Each toy has two free-running wheels, and this is the ring that meets the floor. Heights run outward along the axle from the wheel's inner face. The axle is 38 mm above the floor.

On the inner side the ring sits on a disc: a flat seat at 3.3 mm, from 35.9 to 36.4 mm radius, with a rim of 34.2 mm radius that stands up to 5.8 mm. On the outer side a trim ring rests on it at 19 mm, out to a radius of 30 mm, with a spigot of 27.7 mm radius that reaches down to 17.4 mm. Screws elsewhere squeeze the stack together along the axle. The toy weighs about 680 g and is pushed by hand on indoor floors, with no drive. Allow for a 70 N sideways pull. It should look like a tyre. 80,000 a year.

Nothing drives this wheel, so it needs no grip, and a hard ring will do. I mould it in ABS, coloured through so that wear doesn't show a second colour.

The tread's crown has a radius of 38 mm, 7.5 mm out from the inner face. From there the skin curves in to 30.4 mm, where the trim ring sits. The inside follows it at about 3 mm, so the squeeze runs through a curved shell from seat to seat. Bores of 34.6 and 27.8 mm radius centre the ring on the disc's rim and take the spigot.

Seventy-two grooves, each about 1 mm deep at most, give the tyre look on the inner half. The mould parts at the crown, and the groove floors lean out by 12 degrees and fade just past it. The half that forms them can then pull straight off toward the inner face, without slides.

CAD program (CadQuery, mm):

```python
"""Tyre."""

import cadquery as cq

WHEEL_R = 38
DISC_R, DISC_T, TYRE_RIBS, RIB_DEEP = 36.4, 3.3, 72, 1
TYRE = [(36.8, DISC_T), (WHEEL_R, 7.5), (35.6, 13.6), (30.4, 19)]  # radius, height
TYRE_BORE = DISC_R - 1.8
CONE_BORE = TYRE[-1][0] - 2.6

(r0, z0), (r1, z1), middle, (r3, z3) = TYRE
tyre = (
    cq.Workplane("XZ")
    .moveTo(r0, z0)
    .threePointArc((r1 - 0.35, (z0 + z1) / 2), (r1, z1))
    .threePointArc(middle, (r3, z3))
    .lineTo(CONE_BORE, z3)
    .lineTo(CONE_BORE + 0.05, z3 - 1.2)
    .threePointArc((middle[0] - 2.7, middle[1] - 1.2), (TYRE_BORE - 0.08, z1))
    .lineTo(TYRE_BORE, z0)
    .close()
    .revolve(360, (0, 0, 0), (0, 1, 0))
)

# runs out just past the crown
groove_outline = cq.Wire.makePolygon(
    [
        cq.Vector(r0 - RIB_DEEP + 0.3, -0.2, z0 - 0.5),
        cq.Vector(r1 + 0.5, -1.7, z0 - 0.5),
        cq.Vector(r1 + 0.5, 1.7, z0 - 0.5),
        cq.Vector(r0 - RIB_DEEP + 0.3, 0.2, z0 - 0.5),
    ],
    close=True,
)
groove = cq.Solid.extrudeLinear(groove_outline, [], cq.Vector(1.9, 0, 9).normalized() * 9.5)
grooves = (
    cq.Workplane("XY")
    .polarArray(0, 180 / TYRE_RIBS, 360, TYRE_RIBS)
    .eachpoint(lambda loc: groove.moved(loc))
)

result = tyre.cut(grooves)
```
